Children join these links by hand to make the two tracks of a toy robot, and should be able to open them again. Forty-one identical links form one loop round three gears of module 1, with teeth 3.7 mm wide. Taking the 40-tooth drive gear's axis as datum, the two 24-tooth idlers lie 24 mm lower, one 48 mm ahead and one 32 mm behind. The links engage every second tooth gap, and there is no tensioner. The idler axes run 16 mm above the floor. A forced track pulls with up to 9 N. Floors are carpet, wood and tile, with dust and hair. The kits take 4.1 million links a year.

The clips must spring open and the pins must turn dry, so the link is acetal. At 4.1 million a year it has to be one injection moulding that needs no other piece.

Each link has a 1.5 mm pin at one end and two clips at the other, 6.27 mm apart. The eyes are 1.66 mm, so a pulled track stretches to 6.35 a link, at which 41 close the loop. The throats are 1.2 mm wide: a pin springs them 0.3 mm open. They face outward, at right angles to the pull.

Gear teeth press on the pin between two cheeks 4.2 mm apart. With all 9 N on one pin, 9 × 4.2 / 4 / 0.33 = 29 MPa, which acetal bears. The cheeks leave a tooth 0.25 mm each side, and sloped edges lead it in. The tread is 21 mm wide and 4.6 long, and its outer face lies 3.7 mm from the pins, which meets the floor.

CAD program (build123d, mm):

```python
"""Track link. The pin lies along x at the origin, the two clips one pitch along +y; the tread and the clips' throats face +z."""

import cmath
import math
from build123d import *

PITCH = 8
PLAY = 0.1  # between a cheek and the clip of the link it joins
DRAFT = 0.6
IDLER_YS = (-32, 48)
IDLER_Z = 16
DRIVE_Y = 16
DRIVE_Z = 40
DRIVE_TEETH = 40
IDLER_TEETH = 24
LINKS = 41
TRACK_TURN = 1.8
LINK_PIN_D = 1.5
LINK_EYE_D = 1.66
LINK_THROAT = 1.2
LINK_CLIP = (3.3, 4.6)  # outward from the middle
LINK_CHEEK = (2.1, LINK_CLIP[0] - PLAY)
TREAD = (21, 4.6)
TREAD_Z = (2.3, 3.7)  # outward from the pins
TREAD_CHANNEL = (3, 0.45)
X = Vector(1, 0, 0)
Z = Vector(0, 0, 1)
UPRIGHT = (Align.CENTER, Align.CENTER, Align.MIN)
CUT = Mode.SUBTRACT
LEAN = math.tan(math.radians(DRAFT))


def outline(points, plane=Plane.XY):
    with BuildSketch(plane) as sketch:
        Polygon(*points, align=None)
    return sketch.sketch


def rectangle(x0, x1, y0, y1, z=0):
    return outline([(x0, y0), (x1, y0), (x1, y1), (x0, y1)], Plane.XY.offset(z))


def block(x0, x1, y0, y1, z0, z1, mode=Mode.ADD, draft=0):
    """A box that narrows from z0 toward z1 by its draft."""
    extrude(rectangle(x0, x1, y0, y1, z0), abs(z1 - z0), dir=Z if z1 > z0 else -Z, taper=draft, mode=mode)


def rod(d, start, way, length, mode=Mode.ADD, drafted=False):
    """A cylinder from start along way; a drafted one narrows on its way."""
    with Locations(Plane(Vector(start), z_dir=way)):
        if drafted:
            Cone(d / 2, d / 2 - length * LEAN, length, align=UPRIGHT, mode=mode)
        else:
            Cylinder(d / 2, length, align=UPRIGHT, mode=mode)


def mirrored(half):
    """An outline from its +x side."""
    return [*half, *[(-x, y) for x, y in reversed(half)]]


TRACK_WHEELS = ((complex(IDLER_YS[0], IDLER_Z), IDLER_TEETH), (complex(IDLER_YS[1], IDLER_Z), IDLER_TEETH), (complex(DRIVE_Y, DRIVE_Z), DRIVE_TEETH))


def chain_pins(pitch):
    """Where the link pins lie, as y + iz, from the top of the drive gear round the idlers and back; a pin takes every second gap.

    Here y runs to the rear and z up from the floor; the drive gear's axis is at y = 16, z = 40, and the front idler's at y = -32.
    """
    wheels = [(centre, pitch / 2 / math.sin(2 * math.pi / count)) for centre, count in TRACK_WHEELS]
    leaves = [cmath.phase(b - a) - math.acos((ra - rb) / abs(b - a)) for (a, ra), (b, rb) in zip(wheels, wheels[1:] + wheels[:1])]
    path = []
    for k, start in ((2, math.radians(90 + TRACK_TURN)), (0, leaves[2]), (1, leaves[0]), (2, leaves[1])):
        wrap = (leaves[k] - start) % (2 * math.pi)
        path += [wheels[k][0] + cmath.rect(wheels[k][1], start + wrap * i / 90) for i in range(91)]
    pins, here = path[:1], path[0]
    for corner in path[1:]:
        while abs(corner - pins[-1]) >= pitch and len(pins) <= LINKS:
            way = (corner - here) / abs(corner - here)
            behind = (pins[-1] - here) / way
            here += way * (behind.real + math.sqrt(pitch ** 2 - behind.imag ** 2))
            pins.append(here)
        here = corner
    return pins


def closing_pitch():
    """The pitch from pin to pin at which the loop closes: 6.35."""
    low, high = 6.2, 6.5
    for _ in range(30):
        pins = chain_pins(pitch := (low + high) / 2)
        low, high = (pitch, high) if pins[-1].real > pins[0].real else (low, pitch)
    return pitch


CHAIN_PITCH = closing_pitch()
LINK_PITCH = CHAIN_PITCH - (LINK_EYE_D - LINK_PIN_D) / 2

(inner, step), (clip, outer) = LINK_CHEEK, LINK_CLIP
cheek, set_back, middle = 1.2, 0.4, LINK_PITCH / 2
with BuildPart() as part:
    block(-TREAD[0] / 2, TREAD[0] / 2, middle - TREAD[1] / 2, middle + TREAD[1] / 2, *TREAD_Z)
    block(-TREAD[0], TREAD[0], middle - TREAD_CHANNEL[0] / 2, middle + TREAD_CHANNEL[0] / 2, TREAD_Z[1] - TREAD_CHANNEL[1], TREAD_Z[1], CUT)
    with Locations((0, middle, TREAD_Z[0])):
        with GridLocations(4, 1, 5, 1):
            Cylinder(1.4, PITCH, mode=CUT)
    for side in (1, -1):
        block(*sorted((side * inner, side * step)), set_back, middle, -cheek, cheek)
        block(*sorted((side * inner, side * step)), middle - TREAD[1] / 2, middle, 0, TREAD_Z[0])
        block(*sorted((side * clip, side * outer)), middle, middle + TREAD[1] / 2, 0, TREAD_Z[0])
        rod(2 * cheek, (side * inner, set_back, 0), X * side, step - inner)
        block(*sorted((side * inner, side * outer)), middle - 1, middle + 1, -cheek, TREAD_Z[0])
        block(*sorted((side * clip, side * outer)), middle, LINK_PITCH, -cheek, cheek)
        rod(3.6, (side * clip, LINK_PITCH, 0), X * side, outer - clip)
    extrude(outline(mirrored([(inner + 0.5, -cheek), (inner, -0.3)]), Plane.XZ), PITCH, both=True, mode=CUT)  # leads the teeth in between the cheeks
    rod(LINK_PIN_D, (-outer, 0, 0), X, 2 * outer)
    rod(LINK_EYE_D, (-PITCH, LINK_PITCH, 0), X, 2 * PITCH, CUT)
    block(-PITCH, PITCH, LINK_PITCH - LINK_THROAT / 2, LINK_PITCH + LINK_THROAT / 2, 0, TREAD_Z[0], CUT)

result = part.part
```
